- The plate that grippers bolt to, at the end of a robot arm. It turns with the last axis.
- Datum: centre of the reducer's output face; z toward the tool, mm.
- Reducer output: 64 across. Sixteen M3 tapped holes on a 54 circle, at 0°, 18°, 36° and 54° in each quarter; a hole for a 3 mm dowel on the same circle at 72°.
- The tool face is at z 8.
- Tool pattern: four M5 on a 40 circle at 45°; four M4 on a 70 circle at 0°; two 5 H7 holes, 20 and 19 from the centre on the 90° line; two 2 mm holes at radius 37, at -30.5° and 160.5°; 21 passage.
- A fixed tube, 23 across, ends at z 4.5 in the centre.
- The flange turns inside a fixed bore of 81.
- Loads: 6 kg, 15.2 N m of tilt, 42 N m of peak torque.
- 400 a year; tools are changed often.

Two bolt patterns share one small plate. Between a 5 H7 hole and the nearest screw head's counterbore only 1.5 mm of metal remains, and the threads are used at every tool change. So I take C45 steel, not aluminium.

The part is round, so it is turned, then drilled and reamed. It is 80 mm across, which leaves 0.5 mm to the fixed bore. A rim 1.5 mm high fits round the reducer's 64 mm output and centres the flange. A pressed-in 3 mm dowel sets its angle.

The sixteen M3 heads seat 3.4 mm below the tool face, with 4.6 mm of steel under them. At 42 N m each screw's share is 42,000 / 27 / 16 = 97 N, well within what clamping friction holds.

The bore is 23.4 mm round the fixed tube. It closes to 21 mm in the last 3 mm, so the tube's end is covered with 0.5 mm of gap.

CAD program (build123d, mm):

```python
"""Tool flange.

The origin is the centre of the tool face, with z toward the reducer: a point (x, y, z) here is (x, -y, 8 - z) from the brief's datum.
"""

import math
from collections import namedtuple
from build123d import *

STOCK = 2
PITCH = {3: 0.5, 4: 0.7, 5: 0.8, 6: 1, 10: 1.5, 12: 1}
CLEAR = {3: 3.4, 4: 4.5, 5: 5.5}
DOWELS, DOWEL_FIT, DOWEL_PLAY = {3: (8, 3), 5: (10, 4)}, 0.02, 0.1  # length and how far it stands proud, by diameter; tight in one hole and free in the other
TOOL_D, TOOL_BORE, TOOL_T = 80, 21, 8
TOOL_DOWEL = 72
Key = namedtuple("Key", "side length in_shaft in_hub")  # parallel keys and keyways to DIN 6885; a hollow shaft takes a small one
SMALL_KEY = Key(2, 12, 1.2, 1)
Reducer = namedtuple("Reducer", "size ratio d flange length pilot pilot_h pcd screw out_d out_pcd shaft bore tail key rings grams")
R17 = Reducer(17, 50, 80, 17, 30, 54, 8, 74, 3, 64, 54, 30, 24, 25, SMALL_KEY, (61,), 1000)
WAY = {"+X": (1, 0, 0), "-X": (-1, 0, 0), "+Y": (0, 1, 0), "-Y": (0, -1, 0), "+Z": (0, 0, 1), "-Z": (0, 0, -1)}


def point(axis, level, a, b):
    """The point at that level of an axis; a and b are the other two coordinates, in the order x, y, z."""
    return Vector({"X": (level, a, b), "Y": (a, level, b), "Z": (a, b, level)}[axis[-1]])


def polar(r, degrees):
    return r * math.cos(math.radians(degrees)), r * math.sin(math.radians(degrees))


def spot(side, level, a=0, b=0, out=0):
    """A place on a face that looks toward side; its x points out degrees from a toward b."""
    return Plane(point(side, level, a, b), point(side, 0, *polar(1, out)), WAY[side])


def shifted(plane, x=0, y=0, z=0):
    return Plane(plane.from_local_coords((x, y, z)), plane.x_dir, plane.z_dir)


def flipped(plane, z=0):
    """The plane at height z, turned over about its y."""
    return Plane(plane.from_local_coords((0, 0, z)), -plane.x_dir, -plane.z_dir)


def circle(plane, pcd, count, start=None):
    return [shifted(plane, *polar(pcd / 2, (180 / count if start is None else start) + 360 * k / count)) for k in range(count)]


def rounded(corners):
    """Each of the corners (a, b) or (a, b, radius) of a loop as its point, or as three points of its arc."""
    runs = []
    for before, here, after in zip([corners[-1], *corners], corners, [*corners[1:], corners[0]]):
        p, r = Vector(*here[:2]), here[2] if len(here) > 2 else 0
        u, v = (Vector(*before[:2]) - p).normalized(), (Vector(*after[:2]) - p).normalized()
        half = math.acos(u.dot(v)) / 2
        runs.append([p + u * (r / math.tan(half)), p + (u + v).normalized() * (r / math.sin(half) - r), p + v * (r / math.tan(half))] if r else [p])
    return runs


def outline(corners, place):
    """A closed wire through corners; place(a, b) gives each point in space."""
    runs = [[place(q.X, q.Y) for q in run] for run in rounded(corners)]
    edges = []
    for run, following in zip(runs, [*runs[1:], runs[0]]):
        if len(run) == 3:
            edges.append(Edge.make_three_point_arc(*run))
        if (run[-1] - following[0]).length > 1e-5:
            edges.append(Edge.make_line(run[-1], following[0]))
    return Wire(edges)


def on(plane, z=0):
    return lambda a, b: plane.from_local_coords((a, b, z))


def oblong(a0, a1, b0, b1, r=0):
    return [(a0, b0, r), (a1, b0, r), (a1, b1, r), (a0, b1, r)]


def rod(plane, d, z0, z1, d1=None):
    base = shifted(plane, z=z0)
    return Solid.make_cone(d / 2, d1 / 2, z1 - z0, base) if d1 else Solid.make_cylinder(d / 2, z1 - z0, base)


def spun(plane, corners):
    """Corners (r, height) revolved about the plane's normal."""
    return Solid.revolve(Face(outline(corners, lambda r, h: plane.from_local_coords((r, 0, h)))), 360, Axis(plane.origin, plane.z_dir))


def less(first, *others):
    return Compound(first.cut(*others).solids())


def sketch(corners, plane=Plane.XY):
    return Face(outline(corners, on(plane)))


Seat = namedtuple("Seat", "spot d high cored stock fit", defaults=(0, STOCK, False))  # round, with its floor on the spot; cored: the hole that is there, or, if negative, a spigot that stays; fit: where its lead-in lies
Flat = namedtuple("Flat", "spot w h high r stock", defaults=(10, STOCK))
Spots = namedtuple("Spots", "spots d high")  # spot faces and counterbores, with their floor on the spots
Drilled = namedtuple("Drilled", "spots d depth reamed sink", defaults=(False, 0))
Tapped = namedtuple("Tapped", "spots d depth through", defaults=(False,))


def tap_drill(holes):
    """Diameter and depth of the drilled hole, and how deep the tap goes."""
    pitch = PITCH[holes.d]
    full = holes.depth + 2 * pitch * holes.through
    return round(holes.d - pitch + 0.01, 1), full + (1.5 if holes.through else 3) * pitch, full


def machine(features):
    """Cuts the features from the part that is being built."""
    for f in features:
        if isinstance(f, Seat):
            tools = [rod(f.spot, f.d, 0, f.high)]
            if f.cored < 0:
                tools = [less(tools[0], rod(f.spot, -f.cored, -1, f.high + 1))]
            if f.fit:
                tools = [spun(f.spot, [(0, 0), (f.d / 2, 0), (f.d / 2, f.fit - 0.5), (f.d / 2 + 0.5, f.fit), (f.d / 2 + 0.5, f.high), (0, f.high)])]
        elif isinstance(f, Flat):
            tools = [Solid.extrude(sketch(oblong(-f.w / 2, f.w / 2, -f.h / 2, f.h / 2, f.r), f.spot), f.spot.z_dir * f.high)]
        elif isinstance(f, Spots):
            tools = [rod(s, f.d, 0, f.high) for s in f.spots]
        elif isinstance(f, Drilled):
            mouth = [(f.d / 2, (f.d - f.sink) / 2), (f.sink / 2, 0), (f.sink / 2, 1)] if f.sink else [(f.d / 2, 1)]
            tools = [spun(s, [(0, -f.depth), (f.d / 2, -f.depth), *mouth, (0, 1)]) for s in f.spots]
        else:
            core, deep, full = tap_drill(f)
            tools = [spun(s, [(0, -deep), (core / 2, -deep), (core / 2, -full), (f.d / 2, -full), (f.d / 2, 1), (0, 1)]) for s in f.spots]
        add(tools, mode=Mode.SUBTRACT, clean=False)


def dowel_hole(spots, d, tight=False):
    """A reamed hole that holds a dowel, or one that takes its proud end."""
    length, proud = DOWELS[d]
    return Drilled(spots, d - DOWEL_FIT, length - proud, True) if tight else Drilled(spots, d + DOWEL_PLAY, proud + 1.5, True)


def tube_d(reducer):
    return reducer.bore - (2 if reducer.bore > 24 else 1)


TOOL_FACE, HEAD_SUNK = spot("-Z", 0), 3.4
TOOL_SCREW_ANGLES = [90 * quarter + 18 * k for quarter in range(4) for k in range(4)]
TOOL_SCREWS = [shifted(TOOL_FACE, *polar(R17.out_pcd / 2, a), -HEAD_SUNK) for a in TOOL_SCREW_ANGLES]
FLANGE_DOWEL = flipped(shifted(TOOL_FACE, *polar(R17.out_pcd / 2, TOOL_DOWEL)), -TOOL_T)
TOOL_PROFILE = [(TOOL_BORE / 2 + 1, 0), (TOOL_D / 2 - 0.5, 0), (TOOL_D / 2, 0.5), (TOOL_D / 2, TOOL_T + 1.5), (R17.out_d / 2 + 0.4, TOOL_T + 1.5), (R17.out_d / 2 + 0.03, TOOL_T + 1.1), (R17.out_d / 2 + 0.03, TOOL_T),
                (tube_d(R17) / 2 + 0.5, TOOL_T), (tube_d(R17) / 2 + 0.2, TOOL_T - 0.3), (tube_d(R17) / 2 + 0.2, 3), (TOOL_BORE / 2, 3), (TOOL_BORE / 2, 1)]
TOOL_CUTS = [Spots(TOOL_SCREWS, 6, HEAD_SUNK + 1), Drilled(TOOL_SCREWS, CLEAR[3], TOOL_T - HEAD_SUNK + 0.5), Tapped(circle(TOOL_FACE, 40, 4), 5, TOOL_T, True), Tapped(circle(TOOL_FACE, 70, 4, 0), 4, TOOL_T + 1.5, True),
             Drilled([shifted(TOOL_FACE, 0, 20), shifted(TOOL_FACE, 0, -19)], 5, 5, True), Drilled([shifted(TOOL_FACE, *polar(37, a)) for a in (-30.5, 160.5)], 2, 5, True),
             dowel_hole([FLANGE_DOWEL], 3, tight=True)]
profile = TOOL_PROFILE
features = TOOL_CUTS
grooves = ()

with BuildPart() as part:
    revolve(sketch(profile, Plane.XZ), Axis.Z)
    for groove in grooves:
        revolve(sketch(oblong(*groove), Plane.XZ), Axis.Z, mode=Mode.SUBTRACT)
    machine(features)

result = part.part
```
